Design the gear housing of an RC steering servo, which also mounts it in the car. Heights are from the servo's base, x from the case centre.

- Below: a 39 x 20 body at z 22, with a 36.5 x 17.5 lip to z 23. Four 2 mm tapping screws come up at (±16.8, ±7.3) to z 27.6.
- Tray: opening 40.5 x 20.5, face at z 27.1, screws on 48 x 10 through rubber bushes with 4.8 mm necks.
- Output at x 9.6: bearing 10 x 3 from z 32.5 (200 N), then a 1 mm cord ring on the 6 mm shaft. The horn starts at z 37.6.
- Wheels: 16.5 mm at x 9.6 up to z 29.7; 13.3 mm at x -0.6 up to z 32.3.
- Pin bushes 3.6 x 2 at x -0.6 and -9.03, from z 32.5.
- A 2 mm pin, 6.5 from the output axis, top at z 32.3, must stop 90° either side of +x, with 195 N.

Wet, dusty; 30,000 yearly.

Tray ears, bearing seat and travel stops all have to hold position against each other, so they are one moulding in PA6-GF30. The tool parts at the top of the ears, and the skirt below has 0.5° of draft.

The ears are 2.4 mm thick, each with a 1 mm rib that falls from 2.6 to 1.1 mm high. Their 4.8 mm holes lie on 47.5 x 10 and open to the ends through 3.5 mm slots; the rubber takes up the difference from 48.

The bearing and ring need more depth than the 1.2 mm roof gives, so a boss rises to z 37.4, just under the horn. Each stop cradles the pin 0.5 mm deep over about 2 mm of height: 195 / (1.73 x 2.0) = 56 MPa. The stops run out into the side walls and stand clear of the bearing's way in. A spine under the roof ties the bearing boss to the two bush bosses. Screw pilots are 1.6 mm.

The model, in CadQuery:

```python
"""Top case."""

import math
import cadquery as cq

CASE_L, CASE_W, CORNER_R = 39, 20, 1.2
Z_JOINT = 22
SEAM_BREAK = 0.12
DRAFT, DEEP_DRAFT = 1, 0.5
EAR_SPAN, EAR_W, EAR_T, EAR_R, EAR_BLEND, Z_EAR = 53.5, 18.8, 2.4, 1.5, 0.5, 29.5
MOUNT_X, MOUNT_Y, MOUNT_D, MOUNT_SLOT = 47.5, 10, 4.8, 3.5  # standard servo mount, slotted for grommets; takes the usual 48 x 10 holes
ROOT_BLEND, SLOT_MOUTH_R = 0.7, 0.3  # the ears flow into the case on top and at both sides
GUSSET_W, GUSSET_ROOT, GUSSET_TIP, GUSSET_BLEND = 1, 2.6, 1.1, 0.4
STEP_IN, Z_STEP, STEP_EDGE_R = 0.5, 30.4, 0.12
Z_ROOF = 35.4
SHOULDER = [(-19.3, 32.5), (-16, 32.9)]  # x, z: the slope over the motor end
ROOF_X, ROOF_HALF, FACET_X = -14, 8.3, 2.5  # the roof starts at ROOF_X; its bevels run out at FACET_X
PLATFORM_R, PLATFORM_EDGE_R = 9.95, 0.6
BOSS_R, BOSS_FACE_R, Z_BOSS_RIM, Z_BOSS = 6.7, 5.8, 36.9, 37.4
ARC_R, ARC_PITCH, ARC_W, ARC_H, ARC_HALF, ARC_END_X, ARC_BRIDGE = 7.6, 1.6, 0.9, 0.25, 7, -3.4, 4.2
BAR_X = -13.2
LABEL_X = -8.1
LABEL_L = 8.2
LABEL_W = 14.2
LABEL_R = 1
LABEL_SUNK = 0.1
X_OUT = 9.6
MOUTH = 0.3  # the lead-in of seats, bores and pins
STAGE_1 = (0.3, 10, 46, 0.4, 0.015, 0.055)
STAGE_4 = (0.4, 11, 40, 0.35, 0.01, 0.01)
CENTRES_OPEN = 0.03
X_CENTRE = X_OUT - STAGE_4[0] * (STAGE_4[1] + STAGE_4[2]) / 2
X_MOTOR = X_CENTRE - STAGE_1[0] * (STAGE_1[1] + STAGE_1[2]) / 2 - CENTRES_OPEN
FLOAT = 0.1  # end play at each end of a stack of gears
BUSH_D = 3.6
BUSH_PRESS = 0.04
Z_ROOF_BUSH = 32.5
BUSH_L = 2
LEAD_IN = 0.15
Z_OUT_WHEEL, OUT_FACE = 26.1, 3.6
STOP_D = 2
STOP_R = 6.5
STOP_CRADLE, STOP_NOSE, STOP_BACK = 0.5, 2.2, 9.5  # each stop cradles the pin (195 N at stall, 56 MPa) and runs out into the side wall
UPPER_BEARING, Z_UPPER_BEARING = (6, 10, 3), 32.5  # MR106ZZ, a push fit in the top case: 200 N at stall on a stop, of a static rating of 218
END_PLAY = 0.15  # of the output, above its upper bearing
SHAFT_GLAND_D = 7.65
SHAFT_GLAND_H = 1.2
SHAFT_HOLE_D = 6.2
WALL = 1.25
RIB = 0.8
ROOM_L, ROOM_W = CASE_L - 2 * WALL, CASE_W - 2 * WALL
Z_LEDGE, Z_CEILING, LOFT_HALF, WELL_R = 29.2, 34.2, 7.85, 8.55
SCREW_X, SCREW_Y, POST_R = 16.8, 7.3, 2
SCREW_PILOT = 1.6
Z_PILOT_END = 29
CORNERS = [(sx * SCREW_X, sy * SCREW_Y) for sx in (-1, 1) for sy in (-1, 1)]


def level(z, x=0):
    return cq.Workplane("XY", origin=(x, 0, z))


def lean(height, angle=DRAFT):
    return height * math.tan(math.radians(angle))


def rounded(length, width, r, z, x=0):
    """A rectangle with round corners, ready to extrude from level z."""
    return level(z, x).placeSketch(cq.Sketch().rect(length, width).vertices().fillet(r))


def post(d, z0, z1, at=((0, 0),)):
    """Upright cylinders from z0 to z1."""
    return level(z0).pushPoints(at).circle(d / 2).extrude(z1 - z0)


def turned(profile, x=0):
    """A solid of revolution about an upright axis from (radius, z) corners."""
    return cq.Workplane("XZ", origin=(x, 0, 0)).polyline(profile).close().revolve(360, (0, 0, 0), (0, 1, 0))


def seats(d, z_mouth, z_floor, at=((0, 0),)):
    """Upright holes with a lead-in at their mouth."""
    r = d / 2
    seat = turned([(0, z_mouth), (r + MOUTH, z_mouth), (r, z_mouth + MOUTH), (r, z_floor), (0, z_floor)]).val()
    return cq.Workplane("XY").pushPoints(at).eachpoint(lambda loc: seat.moved(loc))


def cove(plane, x, y, r, way=1):
    """The section of a blend of radius r, in the corner at (x, y) between +x and +y, or -y if way is -1."""
    h = r * (1 - math.sqrt(0.5))
    return (
        cq.Workplane(plane)
        .moveTo(x, y)
        .lineTo(x + r, y)
        .threePointArc((x + h, y + way * h), (x, y + way * r))
        .close()
    )


def room_outline(z, inset=0):
    """The inside of the case in plan, between the four screw posts."""
    a, b, r = ROOM_L / 2 - inset, ROOM_W / 2 - inset, 0.5 - inset
    p, q = SCREW_X - POST_R - inset, SCREW_Y - POST_R - inset
    quarter = [(a, q - r), (a - r, q), (SCREW_X, q), (p, SCREW_Y), (p, b - r), (p - r, b)]
    points = (
        quarter
        + [(-x, y) for x, y in reversed(quarter)]
        + [(-x, -y) for x, y in quarter]
        + [(x, -y) for x, y in reversed(quarter)]
    )
    outline = level(z).moveTo(*points[-1])
    for start, end in zip(points[::2], points[1::2]):
        outline = outline.lineTo(*start).tangentArcPoint(end, relative=False)
    return outline.close().val()


def roof_pattern():
    """The raised arcs about the shaft and the bar beyond the label."""

    def ring(r, width):
        return level(Z_ROOF, X_OUT).circle(r + width).circle(r).extrude(ARC_H)

    arcs = (
        level(Z_ROOF, X_OUT - ARC_R - 2 * ARC_PITCH - ARC_W / 4)
        .rect(2 * ARC_PITCH - ARC_W / 4, ARC_BRIDGE)
        .extrude(ARC_H)
    )
    for k in range(1, 5):
        arcs = arcs.union(ring(ARC_R + k * ARC_PITCH, ARC_W if k < 4 else ARC_PITCH))
    arcs = arcs.intersect(
        level(Z_ROOF, (ARC_END_X + X_OUT) / 2).rect(X_OUT - ARC_END_X, 2 * ARC_HALF).extrude(ARC_H)
    )
    inner = ring(ARC_R, ARC_W).intersect(level(Z_ROOF, X_OUT).rect(CASE_W, 2 * ARC_HALF).extrude(ARC_H))
    bar = level(Z_ROOF, BAR_X).rect(ARC_W - 0.1, 2 * ARC_HALF).extrude(ARC_H)
    return arcs.union(inner).union(bar)


def top_skin():
    """The outside of the top case, as one solid."""
    side, x_step = CASE_W / 2 - 2 * STEP_IN, CASE_L / 2 - 0.05
    (x_end, z_end), (x_knee, z_knee) = SHOULDER

    upper = rounded(X_OUT - x_end, 2 * side, 0.5, Z_STEP, (x_end + X_OUT) / 2).extrude(Z_ROOF - Z_STEP, taper=DRAFT)
    upper = upper.cut(  # shoulder and ramp
        cq.Workplane("XZ")
        .polyline([
            (x_end - 1, z_end - (z_knee - z_end) / (x_knee - x_end)),
            (x_knee, z_knee),
            (ROOF_X, Z_ROOF),
            (ROOF_X, Z_BOSS),
            (x_end - 1, Z_BOSS),
        ])
        .close()
        .extrude(CASE_W, both=True)
    )
    for s in (-1, 1):  # the long facets
        a = cq.Vector(x_knee, s * (side - lean(z_knee - Z_STEP)), z_knee)
        b = cq.Vector(ROOF_X, s * ROOF_HALF, Z_ROOF)
        c = cq.Vector(FACET_X, s * (side - lean(Z_ROOF - Z_STEP)), Z_ROOF)
        facet = cq.Plane(a, b - a, (b - a).cross(c - a) * s)
        upper = upper.cut(cq.Workplane(facet).rect(100, 100).extrude(10))

    step = (
        rounded(2 * x_step, CASE_W - 2 * STEP_IN, CORNER_R - 0.3, Z_EAR)
        .extrude(Z_STEP - Z_EAR, taper=DRAFT)
        .faces(">Z").edges().fillet(STEP_EDGE_R)
    )
    platform = (
        turned([(0, Z_EAR), (PLATFORM_R, Z_EAR), (PLATFORM_R - lean(Z_ROOF - Z_EAR), Z_ROOF), (0, Z_ROOF)], X_OUT)
        .faces(">Z").edges().fillet(PLATFORM_EDGE_R)
    )
    boss = (
        turned([(0, Z_ROOF), (BOSS_R, Z_ROOF), (BOSS_R - 0.05, Z_BOSS_RIM), (BOSS_FACE_R, Z_BOSS - 0.1), (BOSS_FACE_R, Z_BOSS), (0, Z_BOSS)], X_OUT)
        .edges("%CIRCLE")
        .edges(cq.selectors.NearestToPointSelector((X_OUT, 0, Z_BOSS_RIM)))
        .fillet(0.4)
    )

    skin = (
        rounded(CASE_L, CASE_W, CORNER_R, Z_EAR)
        .extrude(Z_EAR - Z_JOINT, taper=DEEP_DRAFT)
        .mirror("XY", (0, 0, Z_EAR))
        .faces("<Z").edges().chamfer(SEAM_BREAK)
    )

    z_under = Z_EAR - EAR_T
    ears = (
        rounded(EAR_SPAN, EAR_W, EAR_R, z_under)
        .extrude(EAR_T)
        .union(rounded(2 * x_step, CASE_W - 0.1, CORNER_R - 0.05, z_under).extrude(EAR_T))
        .edges("|Z")
        .filter(lambda e: abs(abs(e.Center().y) - EAR_W / 2) < 0.01 and abs(e.Center().x) < CASE_L / 2)
        .fillet(2 * ROOT_BLEND)
        .cut(level(z_under).rarray(MOUNT_X, MOUNT_Y, 2, 2).circle(MOUNT_D / 2).extrude(EAR_T))
        .cut(level(z_under).rarray(EAR_SPAN, MOUNT_Y, 2, 2).rect(EAR_SPAN - MOUNT_X, MOUNT_SLOT).extrude(EAR_T))
        .edges("|Z")
        .filter(lambda e: abs(e.Center().x) > EAR_SPAN / 2 - 0.01 and abs(e.Center().y) < (MOUNT_Y + MOUNT_SLOT) / 2 + 0.01)
        .fillet(SLOT_MOUTH_R)
    )

    # a blend under each ear's root
    under = cove("XZ", x_step, z_under, EAR_BLEND, -1).extrude(CASE_W / 2 - CORNER_R - 0.1, both=True)
    # and one on top of it
    over = cove("XZ", x_step - 0.03, Z_EAR, ROOT_BLEND).extrude(CASE_W / 2 - CORNER_R - 0.3, both=True)
    # a gusset on each ear
    root = CASE_L / 2 - 0.6
    gusset = (
        cq.Workplane("XZ")
        .polyline([(root, Z_EAR), (EAR_SPAN / 2, Z_EAR), (EAR_SPAN / 2, Z_EAR + GUSSET_TIP), (root, Z_EAR + GUSSET_ROOT)])
        .close()
        .extrude(GUSSET_W / 2, both=True)
    )
    # blends along the gussets' feet
    foot = cove("YZ", GUSSET_W / 2, Z_EAR, GUSSET_BLEND).extrude(EAR_SPAN / 2, both=True)

    skin = skin.union(ears).union(under).union(under.mirror("YZ"))
    skin = skin.union(step).union(upper).union(platform).union(boss)
    skin = skin.union(over).union(over.mirror("YZ"))
    skin = skin.union(gusset).union(gusset.mirror("YZ"))
    skin = skin.union(foot).union(foot.mirror("XZ"))
    skin = skin.union(roof_pattern())
    label = rounded(LABEL_L + 0.2, LABEL_W + 0.2, LABEL_R + 0.1, Z_ROOF - LABEL_SUNK, LABEL_X).extrude(LABEL_SUNK)
    return skin.cut(label)


def top_room():
    """The gear chamber with its seats and pilot holes."""
    (x_end, z_end), (x_knee, z_knee) = SHOULDER
    z_mouth, z_gland, pins = Z_UPPER_BEARING + FLOAT, Z_UPPER_BEARING + UPPER_BEARING[2], [(X_CENTRE, 0), (X_MOTOR, 0)]
    y_stop = UPPER_BEARING[1] / 2 + MOUTH

    room = cq.Workplane(obj=cq.Solid.makeLoft(
        [room_outline(Z_JOINT), room_outline(Z_LEDGE, lean(Z_LEDGE - Z_JOINT, DEEP_DRAFT))], True
    ))

    x_loft, y_end = POST_R + 0.2 - SCREW_X, SCREW_Y - POST_R - 0.2
    x_far = x_loft + X_OUT + SCREW_X - POST_R
    loft_room = (
        level(Z_LEDGE)
        .polyline([
            (x_end + WALL, -y_end),
            (x_loft, -y_end),
            (x_loft, -LOFT_HALF),
            (x_far, -LOFT_HALF),
            (x_far, LOFT_HALF),
            (x_loft, LOFT_HALF),
            (x_loft, y_end),
            (x_end + WALL, y_end),
        ])
        .close()
        .extrude(Z_CEILING - Z_LEDGE, taper=3)
        .cut(
            cq.Workplane("XZ")
            .polyline([(x_end, z_end - WALL), (x_knee + 0.6, z_knee - WALL), (ROOF_X + 0.6, Z_CEILING), (x_end, Z_CEILING)])
            .close()
            .extrude(CASE_W, both=True)
        )
    )
    # the well of the output wheel
    well = turned([(0, Z_JOINT), (WELL_R, Z_JOINT), (WELL_R - lean(Z_CEILING - Z_JOINT, DEEP_DRAFT), Z_CEILING), (0, Z_CEILING)], X_OUT)
    room = room.union(loft_room).union(well)

    room = room.cut(post(UPPER_BEARING[1] + 2.4, z_mouth, Z_ROOF, [(X_OUT, 0)]))
    room = room.cut(post(BUSH_D + 2, Z_ROOF_BUSH + LEAD_IN, Z_ROOF, pins))
    # a spine ties the three bosses
    room = room.cut(level(Z_CEILING - 1.2, (X_MOTOR + X_OUT) / 2).rect(X_OUT - X_MOTOR, RIB).extrude(1.2))

    # the two stops stand clear of the bearing's way in
    z_stop, stop_h = Z_OUT_WHEEL + OUT_FACE + 4 * FLOAT, Z_CEILING - Z_OUT_WHEEL - OUT_FACE
    rise = LOFT_HALF - y_stop
    stop = (
        cq.Workplane("XY", origin=(X_OUT - STOP_D / 2 + STOP_CRADLE, y_stop, z_stop))
        .polyline([(0, 0), (0, rise + 1), (-STOP_BACK, rise + 1), (-STOP_BACK, rise), (-STOP_NOSE, 0)])
        .close()
        .extrude(stop_h)
        .cut(post(STOP_D, z_stop, z_stop + stop_h, [(X_OUT, STOP_R)]))
    )
    room = room.cut(stop).cut(stop.mirror("XZ"))

    return (
        room
        .union(seats(UPPER_BEARING[1], z_mouth, z_gland + END_PLAY, [(X_OUT, 0)]))
        .union(seats(SHAFT_GLAND_D, z_gland + END_PLAY, z_gland + SHAFT_GLAND_H, [(X_OUT, 0)]))
        .union(post(SHAFT_HOLE_D, z_gland, Z_BOSS, [(X_OUT, 0)]))
        .union(seats(BUSH_D - BUSH_PRESS, Z_ROOF_BUSH + LEAD_IN, Z_ROOF_BUSH + BUSH_L, pins))
        .union(seats(SCREW_PILOT, Z_JOINT, Z_PILOT_END, CORNERS))
    )


result = top_skin().cut(top_room())
```
